- Fixes a small gearmotor inside a tubular camera mast. The motor hangs below this part and turns the camera head above it.
- Mast: 28 mm bore, 2 mm wall. Two holes for M3 screws face each other across it, 3 mm above the motor's face.
- Motor: 22 mm across, 155 g. Pilot 10.9 × 2 mm, four M2 threads on a 17 mm circle, 6 mm shaft upward.
- The shaft is pinned straight to the head's spindle, so the motor must sit on the mast's axis.
- Two 1.5 mm cables run up past the motor, 12.5 mm from the axis, and must pass this part as well.
- Torque: 1.5 Nm, 3 Nm at the peak.
- The motor goes in from the end of the mast.
- 100 needed a year.

With no coupling to forgive errors, this disc does the centring. At 27.8 mm across in the 28 mm bore, and with its middle reamed 11 mm for the motor's 10.9 mm pilot, it would let the motor sit 0.1 + 0.05 = 0.15 mm off the axis, and the pinned shaft would be loaded sideways. So its rim is 0.03 to 0.05 mm under the mast's measured bore, which is 27.96 mm in a bore of 28 mm, and its middle is reamed 10.9 H7. That leaves a pilot of full size at most 0.025 + 0.009 = 0.034 mm off the axis. The housing of the spindle's bearings is 27.8 mm across where it sits in the mast. Its designer is asked to give it the same fit as the rim, or the spindle itself can stand 0.1 mm off the axis and still load the shaft.

The thickness follows from the side screws. They sit 3 mm above the motor's face, so a 6 mm disc puts an M3 thread in the middle of its edge with metal on both sides. At the 3 Nm peak each of the two carries about 3 Nm / 28 mm = 107 N, and each M2 screw 88 N.

For the cables a notch 7 mm wide is cut 4.5 mm in from the rim. It lies between two of the M2 holes and a quarter turn from the side screws, so it weakens neither.

6061-T6 is ample for these forces. The disc is milled with its rim, bore, holes and notch from above in one clamping, which keeps rim and bore on one axis, then tapped from two sides. It stays with the mast that it was measured for.

The model, in build123d:

```python
"""Pan motor flange."""

import math
from build123d import *

MAST_D = 32
MAST_WALL = 2
MAST_FIT_D = MAST_D - 2 * MAST_WALL - 0.04  # finished 0.03 to 0.05 under the mast's measured bore
SMALL_MOTOR_PCD = 17
PAN_FLANGE_T = 6
PITCH = {2: 0.4, 2.5: 0.45, 3: 0.5, 4: 0.7, 5: 0.8, 6: 1, 8: 1.25, 10: 1.5, 12: 1.75, 16: 2}  # ISO 261
CLEAR = {2: 2.4, 2.5: 2.9, 3: 3.4, 4: 4.5, 5: 5.5, 6: 6.6, 8: 9}  # ISO 273
X, Y, Z, ORIGIN = Vector(1, 0, 0), Vector(0, 1, 0), Vector(0, 0, 1), (0, 0, 0)


def polar(r, degrees):
    return (r * math.cos(math.radians(degrees)), r * math.sin(math.radians(degrees)))


def bolt_circle(d, count, axis, level, start=45):
    spots = [polar(d / 2, start + 360 * k / count) for k in range(count)]
    return [{"x": (level, a, b), "y": (a, level, b), "z": (a, b, level)}[axis] for a, b in spots]


def outline(corners):
    """A closed sketch through corners (x, y) or (x, y, radius)."""
    spots, marks = [Vector(*c[:2]) for c in corners], []
    for k, corner in enumerate(corners):
        here = spots[k]
        back, ahead = (spots[k - 1] - here).normalized(), (spots[(k + 1) % len(spots)] - here).normalized()
        if len(corner) > 2 and corner[2]:
            half = math.acos(back.dot(ahead)) / 2
            reach, rise = corner[2] / math.tan(half), corner[2] / math.sin(half) - corner[2]
            marks.append([here + back * reach, here + (back + ahead).normalized() * rise, here + ahead * reach])
        else:
            marks.append([here])
    edges = []
    for before, mark in zip(marks[-1:] + marks, marks):
        if (mark[0] - before[-1]).length > 1e-6:
            edges.append(Edge.make_line(before[-1], mark[0]))
        if len(mark) == 3:
            edges.append(Edge.make_three_point_arc(*mark))
    return Face(Wire(edges))


def disc(d, at=(0, 0)):
    return Face(Wire.make_circle(d / 2, Plane((*at, 0))))


def slot(start, end, width):
    a, b = Vector(*start), Vector(*end)
    along = (b - a).normalized() * width / 2
    across = Z.cross(along)
    return outline([(p.X, p.Y, width / 2) for p in (a - along - across, b + along - across, b + along + across, a - along + across)])


def pad(sketch, axis, start, end, mode=Mode.ADD):
    """Extrudes a sketch along x (drawn in y, z), y (drawn in x, z) or z (drawn in x, y)."""
    plane, way = {"x": (Plane.YZ, X), "y": (Plane.XZ, Y), "z": (Plane.XY, Z)}[axis]
    extrude(sketch.moved(Pos(way * start) * plane.location), end - start, dir=way, mode=mode)


def pocket(sketch, axis, start, end):
    pad(sketch, axis, start, end, Mode.SUBTRACT)


def holes(spots, way, d, depth, kind="drill", pitch=None, mouth=None):
    """Holes that enter at spots. Kinds: drill, ream, tap, blind tap (its core runs two pitches deeper); mouth: across a 90 degree countersink."""
    steps = [(mouth / 2, 0), (d / 2, (mouth - d) / 2)] if mouth else [(d / 2, 0)]
    steps.append((d / 2, depth))
    if kind == "blind tap":
        steps += [((d - pitch) / 2, depth), ((d - pitch) / 2, depth + 2 * pitch)]
    cutter = Solid.revolve(outline([(0, 0), *steps, (0, steps[-1][1])]).moved(Plane.XZ.location), 360, Axis.Z)
    add([cutter.moved(Plane(spot, z_dir=way).location) for spot in spots], mode=Mode.SUBTRACT)


def clearance(spots, way, m, depth):
    holes(spots, way, CLEAR[m], depth)


def tapped(spots, way, m, depth, pitch=None):
    holes(spots, way, m, depth, "tap", pitch or PITCH[m])


r = MAST_FIT_D / 2
with BuildPart() as flange:
    pad(disc(MAST_FIT_D), "z", 0, PAN_FLANGE_T)
    pocket(slot((1 - r, 0), (-2 * r, 0), 7), "z", 0, PAN_FLANGE_T)  # cable way
    holes([ORIGIN], Z, 10.9, PAN_FLANGE_T, "ream")  # H7, centres the motor's pilot
    clearance(bolt_circle(SMALL_MOTOR_PCD, 4, "z", 0), Z, 2, PAN_FLANGE_T)
    for hand in (-1, 1):
        tapped([(0, hand * r, PAN_FLANGE_T / 2)], Y * -hand, 3, 9)

result = flange.part
```
